Two leads leave the rear of a vacuum actuator, and a tug on either must not reach its plug. Design the piece that holds them, 200 a year.

It sits in a cover's pocket, 15 mm wide and 5 mm deep with 1.6 mm corners, on the flat face of the housing. Along the leads there are 5.2 mm between a screw boss and the pocket's end. The cover is screwed down and presses on the piece.

Each lead wears a rubber sleeve. The main cable's is 5 mm across, on the centre line, and rests in a saddle 0.4 mm below the housing face. The motor lead's is 3 mm across, rests on the face itself and lies 4.9 mm to one side. Squeeze the first by about a tenth and the second by about a fifth. The fitter should not be able to put the piece in the wrong way round.

The squeeze sets the height of the arches. The cable's sleeve stands 4.6 mm above the housing face when free, and its arch is 4.0 mm high, so it loses 0.6 mm of 5, or 12%. The motor lead's sleeve stands 3.0 mm high under an arch of 2.4 mm, which takes 20%.

A third arch mirrors the small one on the other side. The clamp then fits either way round, and no marking is needed.

The block is 5 x 14.8 x 5 mm and drops into the pocket with 0.1 mm on each side. It is as high as the pocket is deep, so the cover seats it fully on the housing. Above the cable 1 mm of metal remains, enough in aluminium 6061 for squeezing rubber. Outline and arches are milled on a stub that is then faced off. Tumbling rounds the edges that touch the sleeves.

The part in FreeCAD (millimetres):

```python
"""Cable clamp."""

import FreeCAD as App
import Part
from FreeCAD import Vector

POCKET_W = 15
POCKET_DEPTH = 5
POCKET_R = 1.6
CABLE_D = 4
LEAD_D = 2
GROMMET_WALL = 0.5
GROMMET_D, LEAD_GROMMET_D = CABLE_D + 2 * GROMMET_WALL, LEAD_D + 2 * GROMMET_WALL
SQUEEZE, SADDLE_DEPTH = 0.3, 0.4  # from each side: 12% of the cable in its grommet, and 20% of the jacketed motor lead in its own
CABLE_X = GROMMET_D / 2 - SQUEEZE - SADDLE_DEPTH
LEAD_X, LEAD_Z = LEAD_GROMMET_D / 2 - SQUEEZE, -4.9
GROMMETS = [(GROMMET_D, CABLE_X, 0), (LEAD_GROMMET_D, LEAD_X, LEAD_Z)]
ARCHES = [*GROMMETS, (LEAD_GROMMET_D, LEAD_X, -LEAD_Z)]  # the clamp fits either way round
CLAMP_L, CLAMP_PLAY = 5, 0.1
CLAMP_W = POCKET_W - 2 * CLAMP_PLAY


def arch(d, x, z):
    """A round-topped cutter along y, its top centred at (x, z)."""
    r, y = d / 2, -CLAMP_L
    start, end = Vector(x, y, z - r), Vector(x, y, z + r)
    top = Part.Arc(start, Vector(x + r, y, z), end).toShape()
    sides = Part.makePolygon([end, Vector(-x, y, z + r), Vector(-x, y, z - r), start])
    profile = Part.Face(Part.Wire([top, *sides.Edges]))
    return profile.extrude(Vector(0, 2 * CLAMP_L, 0))


clamp = Part.makeBox(POCKET_DEPTH, CLAMP_L, CLAMP_W, Vector(0, -CLAMP_L / 2, -CLAMP_W / 2))
corners = [e for e in clamp.Edges if e.BoundBox.XLength > POCKET_DEPTH / 2]
clamp = clamp.makeFillet(POCKET_R, corners)

# The arches are lower than the grommets, so the cover screws squeeze these against the housing
for d, x, z in ARCHES:
    clamp = clamp.cut(arch(d, x - SQUEEZE, z))

result = clamp
Part.show(result)
```
